- Joins a pipetting probe's steel tube to its lift rack and its water line. Eight stand side by side at 9 mm pitch and move up and down separately.
- Datum: tube axis, and the plane z = 0 where the tip ejector rests from below.
- Tube: 4.5 mm, shoulder at z = 6.5 mm, then an M4 thread and a spigot with an O-ring of 0.6 mm cord that must seal on a flat floor at z = 16.8 mm.
- Steel rack, 12 x 6 mm, comes down on the axis to z = 23 mm.
- At the top of the stroke the guide's underside lies at z = 42 mm and must stop the probe.
- Water line: 1/4-28 flat-bottom fitting, from the +x side, 3 bar.
- The tube senses liquid electrically, so it must be insulated from the rack. An M3 spring contact, 17.75 mm long under its head, touches it.
- Ejector finger, 5 x 1.5 mm, rises at x = -11.25 mm and must not turn.
- 20 N upward on the tube. Water and ethanol. 1,600 a year.

Acetal insulates the sensing tube from the steel rack and stands water and ethanol. The tube ends at z = 16.75 mm and the rack at 23, which leaves 6.25 mm between them.

The pitch sets the thickness: 8.6 mm leaves 0.4 mm to the next block, and still 1.1 mm of wall beside the 1/4-28 thread. All connections therefore enter from the narrow sides, from above or from below.

The +x face lies at 20 mm, where the contact's end just reaches the tube. A 1.4 mm cross hole at z = 19 mm joins the port to the tube's bore.

The rack sits between two legs, held by an M3 screw and two 2 mm dowels through the thicker one. The tube's shoulder passes 20 N to a ring of 3.3 mm², or 6 MPa. A groove 5.2 mm wide in the other side guides the ejector finger.

The block is milled from plate, and its sealing floors are cut flat.

CAD program (CadQuery, mm):

```python
"""Probe block."""

import cadquery as cq

PITCH = {2: 0.4, 2.5: 0.45, 3: 0.5, 4: 0.7, 5: 0.8, 6: 1, 6.35: 0.907, 8: 1.25}
CLEAR = {2: 2.4, 2.5: 2.9, 3: 3.4, 4: 4.5, 5: 5.5, 6: 6.6}
PORT = 6.35
PORT_THREAD = 5.5
PORT_DEPTH = 7.5
RACK_W = 12
RISE = 66
PROBE_H, PROBE_T, PROBE_SIDES, RACK_SEAT, PROBE_PORT_Z = 42, 8.6, (-12.5, 20), 23, 19
RACK_DOWELS_Z, CONTACT_Z, FINGER_GROOVE_X, FINGER_W = (26, 39), 3.25, -9, 5
PROBE_Z = -RISE - PROBE_H
RACK_SCREW_Z = PROBE_Z + sum(RACK_DOWELS_Z) / 2
TUBE_D = 4.5
TUBE_BORE = 1.3
TUBE_TOP = 6.5
TUBE_M = 4
TUBE_THREAD = 7.3
SEAL_FLOOR = 10.3


def block(xs, ys, zs):
    size = [b - a for a, b in (xs, ys, zs)]
    return cq.Workplane("XY").box(*size, centered=False).translate((xs[0], ys[0], zs[0]))


def drill(body, face, points, d, depth):
    """Plain holes with a flat floor, from an outer face of the body."""
    return body.faces(face).workplane(origin=(0, 0, 0)).pushPoints(points).hole(d, depth)


def tap(body, face, points, d, depth, floor):
    """A thread, and the core hole under it down to a flat floor."""
    body = drill(body, face, points, d, depth)
    return drill(body, face, points, core(d), floor)


def core(d):
    return round((d - PITCH[d]) * 20) / 20


(left, right), floor = PROBE_SIDES, TUBE_TOP + SEAL_FLOOR

probe = block(PROBE_SIDES, (-PROBE_T / 2, PROBE_T / 2), (0, PROBE_H))
probe = probe.cut(block((-RACK_W / 2 - 0.1, RACK_W / 2), (-PROBE_T, PROBE_T), (RACK_SEAT, PROBE_H)))
probe = probe.cut(
    block((left, FINGER_GROOVE_X), (-FINGER_W / 2 - 0.1, FINGER_W / 2 + 0.1), (0, PROBE_H))
)  # keeps the ejector from turning

# Points on the right side are (y, z)
probe = drill(probe, ">X", [(0, RACK_SCREW_Z - PROBE_Z)], CLEAR[3], right - RACK_W / 2)
probe = drill(probe, ">X", [(0, z) for z in RACK_DOWELS_Z], 2, right - RACK_W / 2)
probe = tap(probe, ">X", [(0, PROBE_PORT_Z)], PORT, PORT_THREAD, PORT_DEPTH)
probe = drill(probe, ">X", [(0, PROBE_PORT_Z)], 1.4, right + 0.8)
probe = tap(probe, ">X", [(0, CONTACT_Z)], 3, 8, right - 1.5)  # the level sensor's contact

# Thread and sealing bore for an end of the probe tube
probe = drill(probe, "<Z", [(0, 0)], TUBE_D, TUBE_TOP)
probe = tap(probe, "<Z", [(0, 0)], TUBE_M, TUBE_TOP + TUBE_THREAD + 0.5, floor)
probe = drill(probe, "<Z", [(0, 0)], TUBE_BORE, PROBE_PORT_Z + 0.6)

result = probe
```
